Give a toy robot its two round, open eyes, at the front of the tray that carries its solar panel. The tray offers two round stubs, 4.0 mm thick and 2.2 mm long, pointing forward; they are 17.6 mm apart and 3.5 mm below the tray's top edge. Behind each stub a boss of the same width runs back 5.2 mm, round below and joined above to the tray's underside, 2.1 mm below the top edge. A child presses the eyes on by hand and may pull them off again, and they should not be easy to lose or to fit crooked. The yearly need is 100,000.

So that neither eye gets lost or turned, both are one piece: two rings joined by a thin bridge, 1.2 mm thick and 3.4 mm high, under the tray's front edge.

Each ring is 9.4 mm across and 3.4 mm long, with a bevelled front. Its 4.3 mm bore clears the stub, and three ribs, 0.2 mm tight, do the gripping, so ordinary moulding accuracy is enough. Behind each ring a cradle, 1.1 mm thick, wraps the boss from below over its full 5.2 mm. The cradles take a knock on the eyes, which the short stubs alone would take badly.

The piece is injection moulded in ABS, in the colour it needs, so nothing is painted. Rings, cradles and bridge all draw along the eyes' axes, and the mould parts at the backs of the rings, with no slides.

The part in CadQuery (millimetres):

```python
"""Eyes. Two rings that grip the tray's stubs, cradles that lie round its bosses, and the bridge between."""

import math
import cadquery as cq

PEG_PLAY = 0.3
CRUSH, PRESS, RIB_STEP_L = 0.2, 0.06, 0.5  # interference over the ribs' crests, and over the step that leads up to them
PRESS_SHARE = 0.015  # of a thin peg's size, where that makes a lower step
CRUSH_RIBS = 3
CRUSH_ANGLE = 60
SLIP = 0.05  # play of a part that is only located
FLOAT = 0.15  # end float at each face
LEAD_IN = 0.3
DRAFT = 1
RIB_DRAFT = 0.6
TRAY_H = 2.1
EYE_Y, EYE_DROP, EYE_D, EYE_BORE, EYE_L, EYE_BEVEL, EYE_MOUTH = 8.8, 3.5, 9.4, 4.3, 3.4, (1, 0.8), 0.4
CRADLE_L, CRADLE_T, EYE_STUB_L, BRIDGE_T, BRIDGE_H = 5.2, 1.1, 2.2, 1.2, 3.4


def tan(angle):
    return math.tan(math.radians(angle))


EYE_STUB_D = EYE_BORE - PEG_PLAY


def crush_ribs(across, length, count=CRUSH_RIBS):
    """Sharp ribs round a peg of this size, which flattens their crests as it goes in."""
    crest_r, half_w = (across - CRUSH) / 2, 2 * CRUSH * tan(CRUSH_ANGLE / 2)
    rib = (
        cq.Workplane("YZ")
        .polyline([(0, crest_r), (half_w, crest_r + 2 * CRUSH), (-half_w, crest_r + 2 * CRUSH)])
        .close()
        .extrude(-length)
    )
    return [rib.rotate((0, 0, 0), (1, 0, 0), i * 360 / count) for i in range(count)]


def rib_lead(across, length):
    """Cuts the ribs back over the first length of a socket, where they only guide the peg, and leads up to their crests by a step."""
    guide_r, step_r, step_end = (across + SLIP) / 2, (across - min(PRESS, PRESS_SHARE * across)) / 2, length + RIB_STEP_L
    return (
        cq.Workplane("XZ")
        .polyline([(0, 0), (guide_r, 0), (guide_r, length - LEAD_IN / 2), (step_r, length), (step_r, step_end), (step_r - CRUSH / 2, step_end + CRUSH), (0, step_end + CRUSH)])
        .close()
        .revolve(360, (0, 0, 0), (0, 1, 0))
    )


def eye_boss_outline(r, top):
    """Round below the eyes' axes, straight above."""
    outline = cq.Workplane("YZ")
    for y in (EYE_Y, -EYE_Y):
        outline = (
            outline.moveTo(y - r, -EYE_DROP)
            .threePointArc((y, -EYE_DROP - r), (y + r, -EYE_DROP))
            .lineTo(y + r, top)
            .lineTo(y - r, top)
            .close()
        )
    return outline


bore_r, top = EYE_BORE / 2, -TRAY_H - SLIP
ring = (
    cq.Workplane("XY")
    .polyline([(0, bore_r), (0, EYE_D / 2), (EYE_BEVEL[1] - EYE_L, EYE_D / 2 - EYE_L * tan(DRAFT)), (-EYE_L, EYE_D / 2 - EYE_BEVEL[0]), (-EYE_L, bore_r + EYE_MOUTH), (EYE_MOUTH - EYE_L, bore_r)])
    .close()
    .revolve(360, (0, 0, 0), (1, 0, 0))
)
for rib in crush_ribs(EYE_STUB_D, EYE_STUB_L):
    ring = ring.union(rib)
ring = ring.cut(rib_lead(EYE_STUB_D, LEAD_IN).rotate((0, 0, 0), (0, 1, 0), -90))

bridge = (
    cq.Workplane("XY")
    .box(BRIDGE_T, 2 * EYE_Y, BRIDGE_H, centered=(False, True, False))
    .translate((0, 0, top - FLOAT - BRIDGE_H))
)
eyes = (
    eye_boss_outline(bore_r + CRADLE_T, top)
    .extrude(CRADLE_L, taper=RIB_DRAFT)
    .union(bridge)
    .cut(eye_boss_outline(bore_r, top + SLIP).extrude(CRADLE_L))
    .union(ring.translate((0, EYE_Y, -EYE_DROP)))
    .union(ring.translate((0, -EYE_Y, -EYE_DROP)))
)

result = eyes
```
